- Forms the thread in an aluminium cap by rolling it into the glass thread, following it downward.
- Turns and slides in a bronze sleeve with a 6 H7 bore, 29 mm long. Datum: the sleeve's lower end, where the roller stops at rest.
- The forming edge is 2.4 mm below the datum at rest and travels 9.5 mm further down.
- With the roller's axis 28.7 mm from the cap's axis, the groove must be 25.4 mm across.
- A pressing block over the cap ends 2.2 mm above the datum and overlaps the roller. Between caps it hangs up to 1.3 mm below the datum, and the roller must still pass under it when closed by hand.
- A slotted keeper lifts the roller by a spring. Its slot is 4.2 mm wide in a 1.5 mm web, whose top is 40 mm above the datum. A socket on top of the web, 6.2 mm across and 1 mm deep, holds the spindle's head.
- Side load: up to 245 N at the edge.
- Greased sleeve, wet plant; 600 pieces a year.

The groove's size and the axis distance give the diameter: 2 × (28.7 − 12.7) = 32 mm. The edge is 1.2 mm wide with 0.5 mm radii, so it presses the aluminium into the thread without cutting it.

Disc and spindle are one piece, which saves a joint. At full travel 245 N acts about 12.4 mm from the sleeve's support: 3,040 N mm on a 5.96 mm spindle is 146 MPa. I turn it from 420, which hardens against wear at both the edge and the spindle, and grind the spindle to run in the sleeve.

The disc's top slopes from the edge to a 12 mm hub, and stays low enough to pass under the block. The hub's face is the upper stop against the sleeve.

Near the top a neck, 4 mm across and 4 mm long, takes the keeper. It is longer than the web, so the keeper can be pushed down and slid off.

CAD program (CadQuery, mm):

```python
"""Thread roller.

The part stands on z = 0, its disc's lower face; the brief's datum is at z = 3.5 with the roller at rest.
THREAD_ROLLER_Z, THREAD_SLEEVE_Z, KEEPER_Z and SPINDLE_TOP count from a zero 14 mm below that datum.
"""

import cadquery as cq

EDGE, FINE_EDGE = 0.5, 0.3
RUNNING = 0.04
ROLLER_D, HUB_ROLLER_D, SPINDLE_D, SPINDLE_TOP = 32, 12, 6, 55.5
THREAD_ROLLER_Z, THREAD_RIM, THREAD_RIM_Z, THREAD_FLAT_D, THREAD_CROWN = 10.5, 1.2, 1.1, 22, 2.2
THREAD_SLEEVE_Z = 14
KEEPER_Z = 51.5
KEEPER_H = 3.5
KEEPER_STEP = 1
SPINDLE_NECK_D = 4
SPINDLE_NECK_L = 4


def turned(*corners):
    """A turned piece about the z axis, from corners given as (diameter, z)."""
    return (
        cq.Workplane("XZ")
        .polyline([(d / 2, z) for d, z in corners])
        .close()
        .revolve(360, (0, 0, 0), (0, 1, 0))
    )


def rims(piece, *circles):
    """The round edges about the z axis at each (diameter, z)."""
    return piece.edges("%CIRCLE").filter(
        lambda e: any(abs(e.radius() - d / 2) < 1e-3 and abs(e.Center().z - z) < 1e-3 for d, z in circles)
    )


def spindle_corners(base_z, hub_h):
    """From the top of a roller's hub up its spindle, with the neck for the keeper."""
    d, top, head = SPINDLE_D - RUNNING, SPINDLE_TOP - base_z, KEEPER_Z + KEEPER_H - KEEPER_STEP - base_z
    return [
        (HUB_ROLLER_D, hub_h),
        (d, hub_h),
        (d, head - SPINDLE_NECK_L),
        (SPINDLE_NECK_D, head - SPINDLE_NECK_L),
        (SPINDLE_NECK_D, head),
        (d, head),
        (d, top),
        (0, top),
    ]


rim = [(ROLLER_D, THREAD_RIM_Z - THREAD_RIM / 2), (ROLLER_D, THREAD_RIM_Z + THREAD_RIM / 2)]
spindle = spindle_corners(THREAD_ROLLER_Z, THREAD_SLEEVE_Z - THREAD_ROLLER_Z)

roller = turned((0, 0), (THREAD_FLAT_D, 0), *rim, (HUB_ROLLER_D, THREAD_CROWN), *spindle)
roller = rims(roller, *rim, spindle[1]).fillet(EDGE)
roller = rims(roller, spindle[0], spindle[-2]).chamfer(FINE_EDGE)

result = roller
```
